- Carries the rear bearing of a joint motor, and the circuit board behind it.
- Datum: the drive's output face, z = 0, with the motor below it.
- Housing: a bore of 104 mm that begins at z −52.5. The shield must hold in it without screws.
- Bearing: 17 × 26 × 7 mm, from z −46 to −53. The shaft turns at up to 7,560 rpm.
- Code wheel: on the shaft under the bearing, 23.8 mm across, from z −53.5 to −54.2. It turns with the shaft and must not touch the shield.
- Above: the stator's windings end at z −52. The rotor is hollow there, 73 mm wide inside.
- Below: a round board, 103.6 mm across, with its upper face at z −56. Parts on it need 1.5 mm of room. A screwed cap presses it upward, and its heat must reach the housing.
- Three motor leads, 2.5 mm thick, pass through on a 90 mm circle.
- 2,000 a year.

The rotor runs true only if the bearing's seat and the outer rim share one axis. Both are round, so the shield is turned from bar and only the three lead holes are drilled. The load is light, and 6061-T6 is enough.

The disc is 2 mm thick and starts at z −52.5, half a millimetre below the windings. The bearing needs more length than that, so a hub 29 mm across rises 6.5 mm into the hollow rotor. It adds nothing to the drive's length. The seat is 25.98 mm, a light press on the bearing, and a lip of 24.5 mm stops the outer ring from below. The code wheel turns inside that lip, with 0.35 mm all round.

The rim is 104.04 mm, 0.04 over its bore, so it holds by its press fit. It runs down to z −56 and carries the board on its edge. That leaves the 1.5 mm for the parts, and takes the board's heat out to the housing. The lead holes are 3.5 mm, with half a millimetre round each lead.

The part in CadQuery (millimetres):

```python
"""End shield A."""

import cadquery as cq

PRESS = 0.02
BREAK = 0.3

# drive A
CROSS_HEIGHT = 8
ROWS = 1
GEAR_LENGTH = 20
MOTOR_LENGTH = 20
BEARING = (17, 26, 7)
SHIELD = 104
LEAD = 2.5
LEAD_CIRCLE = 90

GAP = 1
LIP = 2.5
SHIELD_WALL = 2
BOARD_LIFT = 1.5

# Where each part of a drive begins, counted down from the output face
cross = -GAP - LIP
gear = cross - ROWS * CROSS_HEIGHT
motor = gear - GEAR_LENGTH - 0.5
shield = motor - MOTOR_LENGTH - 0.5
bearing = shield - 0.5 + BEARING[2]
board = shield - SHIELD_WALL - BOARD_LIFT

LEAD_ANGLES = (90, 210, 330)  # where the stator's three leads pass the shield and enter the board, seen from below with X to the right

outside = BEARING[1] / 2
seat = (BEARING[1] - PRESS) / 2
rim = SHIELD / 2 + PRESS
skirt = (SHIELD - 2.5) / 2

shield_profile = [
    (seat, bearing - BREAK),
    (seat + BREAK, bearing),
    (outside + 1.5, bearing),
    (outside + 1.5, shield),
    (rim - BREAK, shield),
    (rim, shield - BREAK),
    (rim, board),
    (skirt, board),
    (skirt, shield - SHIELD_WALL),
    (outside - 0.75, shield - SHIELD_WALL),
    (outside - 0.75, shield - 0.5),
    (seat, shield - 0.5),
]

part = cq.Workplane("XZ").polyline(shield_profile).close().revolve(360, (0, 0), (0, 1))

lead_holes = (
    cq.Workplane("XY", origin=(0, 0, shield))
    .polarArray(LEAD_CIRCLE / 2, -LEAD_ANGLES[0], 360, len(LEAD_ANGLES))
    .circle((LEAD + 1) / 2)
    .extrude(-SHIELD_WALL)
)

result = part.cut(lead_holes)
```
